A signal cable, 6 mm thick, follows the lifting chains of a stacker over the top of its moving mast. Design the pulley that turns it through 180 degrees.

It runs on the end of the fixed sheave shaft, which is 25 mm in diameter, in steel. Count from the neighbouring chain sheave's centre plane:
- The sheave's rim ends at 17 mm. A circlip on the shaft ends at 17.3 mm, inside the sheave's 52 mm bore.
- A second circlip begins at 38.2 mm.
- The cable has to run at 30 mm.

The chains' centreline runs at 52 mm radius, and the cable must move exactly with them. A fixed keeper passes 61 mm above the shaft's axis. The cable must never get out between keeper and rim, even when slack.

A spring keeps the cable taut; the shaft feels about 100 N at most. The speed is some 11 rpm, in dry indoor air without lubrication. One per truck, 200 trucks a year.

At 100 N and 11 rpm a ball bearing would be wasted. Acetal runs dry on a steel shaft, so the pulley is its own bearing, turned from rod in one piece with a 25.2 mm bore.

The groove's root is 98 mm in diameter. A 6 mm cable on it has its centre at 49 + 3 = 52 mm, the same radius as the chains, so both pay out alike. The groove is 7 mm wide and 7 mm deep, and the cable lies wholly inside it. The rim, 112 mm across, passes 5 mm under the keeper, less than the cable's thickness.

The disc is 16 mm wide and centred on the cable's line, so its face stays 5 mm from the chain sheave's rim. A 40 mm hub reaches on toward the sheave as far as the first circlip. It lengthens the bearing to 20.5 mm and leaves about 0.5 mm of end play between the two circlips.

The part in build123d (millimetres):

```python
"""Cable pulley. z runs along the shaft; z = 0 is the cable's line, 30 mm from the chain sheave's centre plane, and the hub points to -z, toward the sheave.
CHAIN_Y, SHEAVE_END and PULLEY_Y count from the truck's middle."""

from build123d import *

PULLEY_Y = 100
PULLEY_W = 16
MAST_CABLE = 6
CHAIN_Y = 70
CHAIN_R = 52
SHEAVE_D = 112
SHEAVE_END = CHAIN_Y + 16
PULLEY_HUB = SHEAVE_END + 1.5 - PULLEY_Y
PULLEY_PROFILE = [(40, PULLEY_HUB, 0.5), (40, -PULLEY_W / 2), (SHEAVE_D, -PULLEY_W / 2, 0.8), (SHEAVE_D, PULLEY_W / 2, 0.8)]
PULLEY_BORE = [(25.2, PULLEY_HUB, 0.5), (25.2, PULLEY_W / 2, 0.5)]
PULLEY_TREAD, PULLEY_GAP = 2 * CHAIN_R - MAST_CABLE, 7


def outline(points, plane=Plane.XY):
    """A sketch through corners (x, y) or (x, y, radius)."""
    if sum(a[0] * b[1] - b[0] * a[1] for a, b in zip(points, points[1:] + points[:1])) < 0:
        points = points[::-1]
    with BuildSketch() as flat:
        Polygon(*[p[:2] for p in points], align=None)
        for p in points:
            if len(p) > 2:
                fillet(flat.vertices().sort_by_distance((*p[:2], 0))[0], p[2])
    return plane * flat.sketch


def chamfered(profile, inside=False):
    """(radius, z) along a turned profile, with its chamfers cut."""
    points = [Vector(p[0] / 2, p[1]) for p in profile]
    out = Vector(1 if inside else -1, 0)
    cut = []
    for p, here, before, after in zip(profile, points, [points[0] + out, *points], [*points[1:], points[-1] + out]):
        cut += [here + (n - here).normalized() * p[2] for n in (before, after)] if len(p) > 2 else [here]
    return [(round(p.X, 4), round(p.Y, 4)) for p in cut]


def half_section(profile, bore=None):
    outer = chamfered(profile)
    inner = chamfered(bore, True) if bore else [(0, outer[0][1])]
    if inner[-1][1] < outer[-1][1]:
        inner += [(0, inner[-1][1])] * bool(bore) + [(0, outer[-1][1])]
    return outline(outer + inner[::-1], Plane.XZ)


def groove(root, z, width, top=400):
    revolve(outline([(root / 2, z), (top / 2, z), (top / 2, z + width), (root / 2, z + width)], Plane.XZ), Axis.Z, mode=Mode.SUBTRACT)


with BuildPart() as pulley:
    revolve(half_section(PULLEY_PROFILE, PULLEY_BORE), Axis.Z)
    groove(PULLEY_TREAD, -PULLEY_GAP / 2, PULLEY_GAP)

result = pulley.part
```
